Design the leg of a 25 kg spraying aircraft. It stands between a skid and the body, leaning 20° from upright. Distances run along the leg from its lower end; the skid's axis lies 24 mm below that.

- Foot: a post 23.6 mm across enters 24 mm; M3 cross bolt at 12 mm.
- Rail fitting: bore 25.1 mm, 40 mm long, M3 cross bolt at 122 mm.
- Body socket: a spigot 23.6 mm across enters 38 mm from the top. Its shoulder is at 510 mm, its M3 cross bolt at 480 mm.
- All bolts lie in the plane of the lean.
- In one leg of the four, two pump leads with 6 mm square plugs come out at 176 mm, toward the aircraft's middle. A slit rubber grommet, made for a 10 mm hole, then goes round the leads.
- Hard landing: 184 N upward at the skid, which is free to slide outward.
- Outdoors, in spray. 1,200 a year, all interchangeable.

Bending governs. Just below the upper spigot the skid's force acts 170 mm to the side: 184 N × 170 mm = 31 N m. A tube of 25 × 0.6 mm has a section modulus of 274 mm³, which gives 114 MPa.

The bolts lie in the plane of bending, so their holes sit where the stress is highest. At the top one, even if the tube carried everything alone and the hole tripled the stress, it would reach about 350 MPa. 7075-T6 yields near 480; a softer alloy such as 6061-T6, at about 276, would carry the load too, but could yield at the hole's edges.

Stock tube is sawn to 510 mm and drilled: three 3.3 mm holes through both walls, and a 10 mm hole through one wall for the leads. That hole sits low, where the moment is only 12.6 N m. Every leg gets it, so one part fits all four places; in three of them it stays empty. The drilled tube is anodised, since bare 7075 corrodes in spray.

CAD program (CadQuery, mm):

```python
"""Leg tube. z runs up the leg from the skid's axis, so the tube's lower end is at z = 24; -x faces the aircraft's middle."""

import cadquery as cq

CLEAR = {3: 3.3, 4: 4.3, 5: 5.3}  # clearance holes
TUBE_WALL = 0.6
LEG_D = 25
LEG_L = 510
FOOT_SHOULDER = 24
FOOT_BOLT = 36
LEG_BOLT = 30
LEG_LEAD_AT = 200
LEG_LEAD_HOLE = 10
RAIL_AT = 146

length = (
    cq.Workplane("XY", origin=(0, 0, FOOT_SHOULDER))
    .circle(LEG_D / 2)
    .circle(LEG_D / 2 - TUBE_WALL)
    .extrude(LEG_L)
)

bolt_holes = (
    cq.Workplane("YZ")
    .pushPoints([(0, z) for z in (FOOT_BOLT, RAIL_AT, FOOT_SHOULDER + LEG_L - LEG_BOLT)])
    .circle(CLEAR[3] / 2)
    .extrude(LEG_D, both=True)
)

# the lead's hole goes through the -x wall only
lead_hole = (
    cq.Workplane("YZ")
    .center(0, LEG_LEAD_AT)
    .circle(LEG_LEAD_HOLE / 2)
    .extrude(-LEG_D)
)

result = length.cut(bolt_holes).cut(lead_hole)
```
